A picnic table's bench consists of two separate boards, and halfway along their 1,130 mm span something must join them from below, so that a 100 kg adult sitting on one board is carried by both, which means passing about 490 N across the gap. From the middle of the 12 mm gap, each board extends 101 mm outward and has 2.7 mm pilot holes, 24 mm deep, at 24 and 61 mm. The piece stays outdoors, must not show beyond the bench's edges, and is needed 6,000 times a year.

The two boards have to sink together, so I screw a short pine batten across them with two screws in each. It is 190 mm long, which keeps it 6 mm inside the bench's edges, and its grain runs across the gap.

Passing 490 N from the middle of the gap to the first screw, 24 mm away, bends the batten with about 12 N·m. At 28 mm wide and 20 mm thick, less the screw hole, it is stressed to about 9 N/mm², which pine can take.

The 4 mm screws are 35 mm long and sit in counterbores 8 mm deep. Each passes 12 mm of batten and enters the board by 23 mm, which stops 1 mm short of the pilot's end. Sinking the heads also keeps them away from hands that lift the bench.

The batten is crosscut, and all four holes are made from one face on a router.

The part in FreeCAD (millimetres):

```python
"""Seat cleat."""

import FreeCAD as App
import Part
from FreeCAD import Vector

BOARD_T = 28  # seat slats and all frame timber
TIE_T = 20  # centre cleats
SEAT_SLAT_W = 95
EASE = 3  # radius on all long edges
GAP = 12
SEAT_PITCH = SEAT_SLAT_W + GAP
SEAT_CLEAT_L = 190
SCREW_HEAD = 8
SHORT_SCREW = 35
SCREW_HOLE = 4.5
COUNTERBORE_D = 8.5
COVER = 5  # wood beyond a screw's point
SEAT_BITE = BOARD_T - COVER
TIE_SINK = TIE_T + SEAT_BITE - SHORT_SCREW
FROM_GAP, FROM_RIM = 18, 40  # from a slat's edge beside a gap, and from a rounded edge


def mirrored(places):
    return [side * place for side in (1, -1) for place in places]


SEAT_LINES = [FROM_GAP - SEAT_SLAT_W / 2, SEAT_SLAT_W / 2 - FROM_RIM]
SEAT_SCREWS = mirrored([SEAT_PITCH / 2 + line for line in SEAT_LINES])


def board(length, wide, high):
    """Planed stock along X, centred on the origin."""
    stock = Part.makeBox(length, wide, high, Vector(-length / 2, -wide / 2, -high / 2))
    long_edges = [e for e in stock.Edges if abs(e.tangentAt(e.FirstParameter).x) > 0.99]
    return stock.makeFillet(EASE, long_edges)


def screw_holes(piece, high, places, sink):
    """Countersunk clearance holes in the piece; the heads lie so far below the face."""
    underside = -high / 2
    for x in places:
        face = Vector(x, 0, underside)
        seat = Vector(x, 0, underside + sink)
        piece = piece.cut(Part.makeCylinder(COUNTERBORE_D / 2, sink, face))
        piece = piece.cut(Part.makeCylinder(SCREW_HOLE / 2, high, seat))
        # 90 degree countersink, as deep as its radius
        piece = piece.cut(Part.makeCone(SCREW_HEAD / 2, 0, SCREW_HEAD / 2, seat))
    return piece


length = SEAT_CLEAT_L
screws = SEAT_SCREWS
sink = TIE_SINK

cleat = board(length, BOARD_T, TIE_T)
cleat = screw_holes(cleat, TIE_T, screws, sink)

result = cleat
Part.show(result)
```
